The tilting laser on a hand-held scanner needs one part that is both its hinge pin and its finger lock.

Stations are in mm from the middle of a fork, positive toward the operator's right.
- Right cheek: from 8 to 18, with a plain 8.1 mm hole.
- Left cheek: from -8 to -18, threaded M5.
- Between them: an arm from -7.2 to 7.2 with a 5.03 mm bore. A 0.5 mm washer of 5.3 mm bore lies on its right face; its square tail meets the fork's floor, so that neither arm nor screw can turn it and a knock on the laser can't undo the screw. Spring and plain washers fill the arm's left side.
- Tightening must squeeze arm and washers against the left cheek, without bending the right cheek inward.
- The laser weighs 30 g and sits 23 mm from the hinge. Fingers alone must lock it.
- Outdoors and wet, handled daily.
- 150 a year.

The force has to pass by the right cheek, so the screw is stepped. Its 8 mm shank goes through the plain hole and ends in a shoulder at station 7.7, right on the washer. The head's underside stays at 18.5, half a millimetre off the cheek, so the shoulder always bears first.

From the shoulder inward a plain length of 5 mm diameter carries the arm. A relief 3.8 mm in diameter and 2 mm long ends it, and the M5 thread starts at the left cheek's inner face, so the arm never turns on thread. The thread engages over 8.5 mm.

The laser's weight makes only 0.3 N x 23 mm = 7 N mm, so fingers are enough. The head is 10 mm across and 3 mm thick, with two flats 8.6 mm apart for grip.

It is turned from 303, which cuts freely and has no coating to wear off; the flats are milled.

The part in CadQuery (millimetres):

```python
"""Lock screw. The laser's pivot: its shoulder squeezes the clamp and its washers against the left cheek. Finger-tight, it holds 0.3 N m; a knock slips the laser to its stop."""

import cadquery as cq

FORK_W = 16
CLAMP_W = 14.4
TAB_T = 0.5
LOCK_D, LOCK_AF, LOCK_FACE, LOCK_H, LOCK_SHANK, LOCK_TIP = 10, 8.6, 21.5, 3, 8, 16.5


def spin(profile):
    """Revolves (r, z) points about Z."""
    return cq.Workplane("XZ").polyline(profile).close().revolve(360, (0, 0, 0), (0, 1, 0))


def shaft_end(r, z, way, edge=0.3):
    """A chamfered corner: along the round face toward z, then onto the end face. way: +1 at an upper end."""
    return [(r, z - way * edge), (r - edge, z)]


def relief(r, groove, z):
    """A thread's relief groove (radius, width) that ends at z."""
    return [(r, z - groove[1]), (groove[0], z - groove[1]), (groove[0], z)]


M5_RELIEF = (1.9, 2)
LOCK_SHOULDER, LOCK_PLAIN = CLAMP_W / 2 + TAB_T, M5_RELIEF[1] - FORK_W / 2
LOCK_SCREW = [(0, -LOCK_TIP), *shaft_end(2.5, -LOCK_TIP, -1, 0.6)[::-1], *relief(2.5, M5_RELIEF, LOCK_PLAIN), (2.5, LOCK_PLAIN), (2.5, LOCK_SHOULDER),
              (LOCK_SHANK / 2 - 0.3, LOCK_SHOULDER), (LOCK_SHANK / 2, LOCK_SHOULDER + 0.3), (LOCK_SHANK / 2, LOCK_FACE - LOCK_H), (LOCK_D / 2, LOCK_FACE - LOCK_H),
              *shaft_end(LOCK_D / 2, LOCK_FACE, 1, 0.4), (0, LOCK_FACE)]

screw = spin(LOCK_SCREW).intersect(cq.Workplane("XY").box(LOCK_AF, 2 * LOCK_D, 4 * LOCK_FACE))

result = screw
```
